Two places on the fryer are emptied through a wing plug: the flat bottom of the crumb collector, in 1.5 mm stainless sheet, and the side of the steam muffler, a drum of 100 mm radius in 1.2 mm stainless sheet. Neither sheet is thick enough for a thread. We want one part that gives the plug its seat in both.

The plug is M10 × 1.5 with 9 mm of thread. It seals under a hexagon 15 mm across flats, and stands 22 mm out from its seat. Each sheet has a 12 mm hole on the plug's axis. The collector's bottom is 48 mm above the floor, and the plug points down. It sees oil or hot condensate, at up to 39 kPa: 33 from the steam, and 6 from the 0.65 m of oil that stands above the collector's plug. With two on each fryer, that makes 2,400 a year.

A short round boss, turned from 304 stainless bar and welded over the hole, suits both the flat and the curved sheet. On the drum its edge stands only 0.5 mm off, which the weld fills.

It is 10 mm high, so it takes the plug's whole 9 mm thread. More height would only bring the plug nearer the floor, where 16 mm are left now. The outside is 20 mm, which leaves 4 mm of metal round the 12 mm hole to weld on. A 1 mm chamfer at the outer end leaves a flat face of 18 mm, just wider than the hexagon's 17.3 mm corners, so the seal has a full seat. The M10 thread is cut after welding, because the heat would pull a finished one out of true.

CAD program (CadQuery, mm):

```python
"""Cock boss."""

import cadquery as cq

BOSS_D = 20
BOSS_H = 10

result = (
    cq.Workplane("XY")
    .circle(BOSS_D / 2)
    .extrude(BOSS_H)
    .faces(">Z")
    .edges()
    .chamfer(1)
    .faces(">Z")
    .workplane()
    .hole(10)  # M10
)
```
